Job: lock a drone's folding arm straight, by hand, and take the play out of its hinge. Slid back along the arm, the part must let the arm fold by 90°.

Positions along the arm, from the fold axis, outward positive:
- Fixed half: a 24.94 mm barrel from -15 to about 9. Behind it is a flange 28 mm in diameter, with its face at -15. An O-ring at -13.9 stands up to 25.4 mm.
- Arm half: an M25 x 1.5 male thread from 8 to 17.5, then a 23 mm sleeve. A screw head on the sleeve starts at 45.2.

A landing bends the closed joint with 15.3 N m. It is tightened to about 2 N m with bare or gloved fingers, often with dust about. Both neighbours are anodised 7075. We make 240 a year.

The part has to bridge both halves and then get out of the way, and that sets its length. It is 32 mm long, from the flange at -15 to 17. Slid against the screw head, its inner end stands at 13.2 mm, just clear of the O-ring's 12.7 mm radius.

Folded, it lies beside the flange, whose face is 15 mm from the axis. The outside is therefore 29 mm, or 14.5 mm in radius.

The 25 mm bore fits over the barrel, and its chamfered mouth leads it over the O-ring. Only the last 6 mm is threaded, so it comes free after a few turns and then slides.

Ten flutes, 0.5 mm deep, give grip. If the collar took the whole landing, the stress there would be 15,300 / 785 mm³ = 20 MPa, so 6061 is enough. It is turned and threaded in one chucking, then fluted. The thread is anodised too, against galling.

The model, in CadQuery:

```python
"""Lock collar."""

import cadquery as cq

LEAD_IN = 0.5
HINGE_D = 25
FLANGE_X = -15
COLLAR_D = 29
COLLAR_END = 17
COLLAR_BEVEL = 1
FLUTES, FLUTE_D, FLUTE_DEPTH, FLUTE_L = 10, 8, 0.5, 24


def turned(profile):
    """Revolves a profile of (diameter, place along the axis)."""
    return (
        cq.Workplane("XZ")
        .polyline([(at, d / 2) for d, at in profile])
        .close()
        .revolve(360, (0, 0, 0), (1, 0, 0))
    )


collar = turned([
    (HINGE_D + 2 * LEAD_IN, FLANGE_X),
    (COLLAR_D - 2 * LEAD_IN, FLANGE_X),
    (COLLAR_D, FLANGE_X + LEAD_IN),
    (COLLAR_D, COLLAR_END - COLLAR_BEVEL),
    (COLLAR_D - 2 * COLLAR_BEVEL, COLLAR_END),
    (HINGE_D, COLLAR_END),
    (HINGE_D, FLANGE_X + LEAD_IN),
])

flutes = (
    cq.Workplane("YZ")
    .workplane(offset=COLLAR_END)
    .polarArray((COLLAR_D + FLUTE_D) / 2 - FLUTE_DEPTH, 0, 360, FLUTES)
    .circle(FLUTE_D / 2)
    .extrude(-FLUTE_L)
)

result = collar.cut(flutes)
```
